We need one shelf a year for the inside of a snow plow robot's welded steel tub. It carries a plate of electronics, 7 kg with leads, through shocks of 3 g, and ties the tub's sides together.

Measure from the inner face of the front wall and the centre line. The rear wall is 497 mm back. The sides are 3 mm steel, 542 mm apart inside, and may be slotted. The shelf lies 150 mm above the floor.

The electronics plate stands on six M6 studs, 40, 260 and 445 mm back, each 141 mm either side of centre. Two upright motors, 90 mm in diameter, rise past the shelf 110 mm back and 205 mm either side. A battery tray 250 mm wide, reaching from 152 to 492 mm back, goes in from above on the centre line. Thick leads must pass between the levels beside the batteries. The tub is dry inside but can be damp.

One flat piece of 3 mm S235, cut by laser, does the job without a bend. It is a frame around what must pass.

- The middle is open to the rear and 254 mm wide, which leaves the tray 2 mm a side.
- Each motor bay is 95 mm wide and leaves 2 mm inboard and 3 mm outboard of the motor.
- Strips 31 mm wide beside the middle opening carry the six 6.6 mm stud holes. A 55 mm bar joins them at the front.
- Arms 18 mm wide run on past the motors, so each side is stiffened there too.
- Two windows of 200 × 95 mm pass the leads.

Four tabs a side, 35 mm wide, go through slots in the tub's sides. They locate the shelf without a jig and stand 1.5 mm proud outside, where the welder can reach them. The shelf is painted with the tub after welding, since bare S235 would rust in the damp.

At 3 g each stud carries 7 × 9.81 × 3 / 6 = 34 N.

The part in OpenSCAD (millimetres):

```openscad
// Shelf. A frame round the batteries and the motors; its tabs stand through the sides.
//
// x runs to the rear, and the inner face of the front wall is at x = -60. The shelf's underside is z = 0.

$fn = 96;

WALL = 3;
CLEAR = 6.6;  // clearance holes, M6
FRONT = -63;
REAR = 440;
HALF = 274;
INSIDE = HALF - WALL;
SHELF_ARM = 18;
SHELF_BAR = 55;
SHELF_STRIP = [127, 158];
SHELF_BAY = 165;  // x of the openings for motors and leads
SHELF_WINDOW = [215, 415];
TABS = [-35, 90, 215, 340];
TAB = 35;
TAB_PROUD = 1.5;
STANDOFF_X = [-20, 200, 385];
STANDOFF_Y = 141;
SIDES = [-1, 1];  // left, right

front = FRONT + WALL;
rear = REAR - WALL;
arm = INSIDE - SHELF_ARM;
inner = SHELF_STRIP[0];
outer = SHELF_STRIP[1];

function both_sides(half) =
    concat(half, [for (i = [len(half) - 1:-1:0]) [half[i][0], -half[i][1]]]);

module rounded_rectangle(size, r) {
    offset(r = r)
        square([size[0] - 2 * r, size[1] - 2 * r], center = true);
}

module shelf() {
    linear_extrude(height = WALL)
        difference() {
            union() {
                polygon(both_sides([
                    [front, -outer], [SHELF_BAY, -outer], [SHELF_BAY, -arm], [front, -arm],
                    [front, -INSIDE], [rear, -INSIDE], [rear, -inner],
                    [front + SHELF_BAR, -inner]
                ]));
                for (x = TABS, s = SIDES)
                    translate([x, s * INSIDE])
                        square([TAB, 2 * (WALL + TAB_PROUD)], center = true);
            }
            for (s = SIDES)
                translate([(SHELF_WINDOW[0] + SHELF_WINDOW[1]) / 2, s * (outer + arm) / 2])
                    rounded_rectangle([SHELF_WINDOW[1] - SHELF_WINDOW[0], arm - outer], 20);
            for (x = STANDOFF_X, s = SIDES)
                translate([x, s * STANDOFF_Y])
                    circle(d = CLEAR);
        }
}

shelf();
```
